A sieve is shaken by weights clamped in a spinning wheel. This one sits in the groove in the wheel's lower face. Radii are from the wheel's axis.

- The groove runs from 31 to 84 mm radius and is 20 mm deep. There is free room below it.
- A second such weight shares the groove, and their middles come as close as 90°.
- Two M10 screws come down through the wheel's web at 58 mm radius, 15° either side of the weight's middle. They reach 20.5 mm past the web, and no spanner can hold a nut below.
- Unbalance wanted: at least 0.035 kg m each.
- Speed is 1,400 rpm. The weight must slide round the groove when its screws are slack.
- Two per machine, 300 a year.

The groove's shape suggests the weight's: a sector of plate. It is laser cut from 20 mm S235, so it lies flush with the wheel's face. Radii of 31.5 and 83.5 mm leave 0.5 mm to each wall for sliding.

The sector spans 86°, which keeps a 4° gap to its neighbour at the closest setting. Its unbalance is 7.85e-6 × 20 × (83.5³ − 31.5³)/3 × 2 sin 43° = 39 kg mm, or 0.039 kg m. Steel is dense enough, so nothing costlier is called for.

The screws need a thread here, since a nut could not be held. Two M10 threads go right through, giving 20 mm of engagement. The corners are rounded to 2 mm, and the piece is tumbled and blackened.

The model, in CadQuery:

```python
"""Lower weight."""

import math

import cadquery as cq

wheel_d = 180
wheel_hub_d = 62
wheel_rim = 6
weight_t = 20
weight_arc = 86
weight_bolt_r = 58
weight_play = 0.5
weight_bolt_angles = (-15, 15)
weight_r = wheel_d / 2 - wheel_rim - weight_play


def places(r, angles):
    return [(r * math.cos(math.radians(a)), r * math.sin(math.radians(a))) for a in angles]


def hoop(inner_r, outer_r, h, arc):
    inner_start, inner_end = places(inner_r, (-arc / 2, arc / 2))
    outer_start, outer_end = places(outer_r, (-arc / 2, arc / 2))
    return (
        cq.Workplane("XY")
        .moveTo(*inner_start)
        .lineTo(*outer_start)
        .threePointArc((outer_r, 0), outer_end)
        .lineTo(*inner_end)
        .threePointArc((inner_r, 0), inner_start)
        .close()
        .extrude(h)
    )


hole = 10

result = (
    hoop(wheel_hub_d / 2 + weight_play, weight_r, weight_t, weight_arc)
    .edges("|Z")
    .fillet(2)
    .faces(">Z")
    .workplane(origin=(0, 0, 0))
    .pushPoints(places(weight_bolt_r, weight_bolt_angles))
    .hole(hole)
)
```
